- Spreads a split hat form: turned by a cross handle, it drives a nut 75 mm along X in at most twelve turns, and must hold 500 N unattended.
- Datum: its thrust face, X = 0, which pushes towards +X on a bronze washer (bore 14.2, outside 30, edges chamfered 0.3).
- Beyond it: an iron bush, bore 14, X 3 to 47; then a loose collar, bore 12.2, up to X 53.4, to be kept on by a 4 mm cross pin.
- Nut: iron, 37.5 mm long, in a barrel 30 mm across, threaded to suit. Its front is at X 0 when shut. A lug 5 mm high on its far end, out to 14.9 mm radius, is there for an opening stop.
- Handle: centred at X -195, with a 12 mm socket 15 mm deep, a flat seat at X -187.5 and a 4 mm cross pin.
- Misuse: 10 N m and 2.9 kN.
- Greased; 300 a year.

Speed and holding pull against each other. A square thread of 7.5 mm pitch covers 75 mm in ten turns. On a 22 mm mean diameter, with friction at the thrust face too, it holds above 1.19 / (11 + 8.75) = 0.06; grease gives about 0.10.

It is turned from free-cutting steel, threaded against the tailstock and blackened. The tail has a 60 degree centre for that.

Diameters step down both ways from the 24 mm thread. Towards the tail come a 20 mm thrust face, a 13.92 mm journal and a 12 mm end. The thrust face bears on 142 mm²: 3.5 MPa. Towards the handle, the thread runs out over a 17 mm shank, which the nut slips over, and then an 11.96 mm spigot, 14 mm long.

Cross holes of 4 mm take the two pins. A 5 mm blind hole in the thread's groove, at X -111, takes a stop pin that meets the nut's lug sideways after 75 mm.

The model, in FreeCAD:

```python
"""Lead screw, drawn along Z, which is the brief's X; zero is the thrust face in both."""

import FreeCAD as App
import Part
from FreeCAD import Vector
from math import ceil, radians, tan

THREAD_D, ROOT_D, PITCH, THREAD_L = 24, 20, 7.5, 143  # square, right-hand, greased
FLANK_PLAY = 0.25
SHANK_D = 17
JOURNAL_D, JOURNAL_L = 14, 46  # greased
TAIL_D, TAIL_L = 12, 65
SPIGOT_D, SPIGOT_L = 12, 14
JOURNAL_PLAY, SPIGOT_PLAY, END_PLAY = 0.08, 0.04, 0.4
CHAMFER, CENTRE_D = 0.5, 4
CENTRE_PILOT_D, CENTRE_PILOT_L = 2, 5  # the tail has a 60 degree centre, DIN 332 A
PIN_D = 4
STOP_PIN_D = 5
STOP_PIN_L = 16
STOP_PIN_R = 14
STOP_TURNS = 7.5
HANDLE_X = -195
SHANK_SEAT = 7.5
NUT_L = 5 * PITCH
NUT_PROUD = 1  # of the split face, so that closing ends on the washer and not on the wood
COLLAR_X = 47
COLLAR_T = 6
GAP = 20
NUT_X = NUT_PROUD - GAP
THREAD_START = (NUT_X + PITCH / 2) % PITCH  # where the screw's groove meets the nut's ridge
SHANK_END = HANDLE_X + SHANK_SEAT
TAIL_PIN_X = COLLAR_X + COLLAR_T + END_PLAY + PIN_D / 2
OPEN = STOP_TURNS * PITCH
STOP_PIN_X = NUT_X - OPEN - NUT_L + PITCH / 4


def thread_groove(inner_d, outer_d, width, start):
    """One right-hand turn of a square groove about Z, which begins at that height."""
    inner, outer = inner_d / 2, outer_d / 2
    helix = Part.makeHelix(PITCH, PITCH, inner)
    profile = Part.makePolygon([
        Vector(inner, 0, -width / 2),
        Vector(outer, 0, -width / 2),
        Vector(outer, 0, width / 2),
        Vector(inner, 0, width / 2),
        Vector(inner, 0, -width / 2),
    ])
    sweep = Part.BRepOffsetAPI.MakePipeShell(Part.Wire(helix))
    sweep.setBiNormalMode(Vector(0, 0, 1))
    sweep.add(profile)
    sweep.build()
    sweep.makeSolid()
    return sweep.shape().translated(Vector(0, 0, start))


def screw_outline():
    """Radius and place along the screw, from the tail's end to the spigot's, before and after the thread."""
    tail, crest, root, shank = TAIL_D / 2, THREAD_D / 2, ROOT_D / 2, SHANK_D / 2
    journal, spigot, end = (JOURNAL_D - JOURNAL_PLAY) / 2, (SPIGOT_D - SPIGOT_PLAY) / 2, SHANK_END - SPIGOT_L
    tail_end = [(tail - CHAMFER, TAIL_L), (tail, TAIL_L - CHAMFER), (tail, JOURNAL_L), (journal - CHAMFER, JOURNAL_L),
                (journal, JOURNAL_L - CHAMFER), (journal, 0), (root, 0), (crest, root - crest)]
    handle_end = [(crest, crest - shank - THREAD_L), (shank, -THREAD_L), (shank, SHANK_END), (spigot, SHANK_END),
                  (spigot, end + CHAMFER), (spigot - CHAMFER, end)]
    return tail_end, handle_end


tail_end, handle_end = screw_outline()
outline = [(0, TAIL_L), *tail_end, *handle_end, (0, SHANK_END - SPIGOT_L), (0, TAIL_L)]
profile = Part.Face(Part.makePolygon([Vector(r, 0, z) for r, z in outline]))
screw = profile.revolve(Vector(0, 0, 0), Vector(0, 0, 1), 360)

groove = thread_groove(ROOT_D, THREAD_D + 2, PITCH / 2 + FLANK_PLAY, THREAD_START)
for turn in range(ceil(THREAD_L / PITCH) + 1):
    screw = screw.cut(groove.translated(Vector(0, 0, -turn * PITCH)))

tail_face, down = Vector(0, 0, TAIL_L), Vector(0, 0, -1)
pilot = Part.makeCylinder(CENTRE_PILOT_D / 2, CENTRE_PILOT_L, tail_face, down)
countersink = Part.makeCone(CENTRE_D / 2, 0, CENTRE_D / 2 / tan(radians(30)), tail_face, down)
screw = screw.cut(pilot.fuse(countersink))

for x in (TAIL_PIN_X, HANDLE_X):
    pin_hole = Part.makeCylinder(PIN_D / 2, 2 * THREAD_D, Vector(-THREAD_D, 0, x), Vector(1, 0, 0))
    screw = screw.cut(pin_hole)

stop_hole = Part.makeCylinder(
    STOP_PIN_D / 2,
    STOP_PIN_L - STOP_PIN_R + THREAD_D / 2,
    Vector(0, THREAD_D / 2, STOP_PIN_X),
    Vector(0, -1, 0),
)

result = screw.cut(stop_hole)
Part.show(result)
```
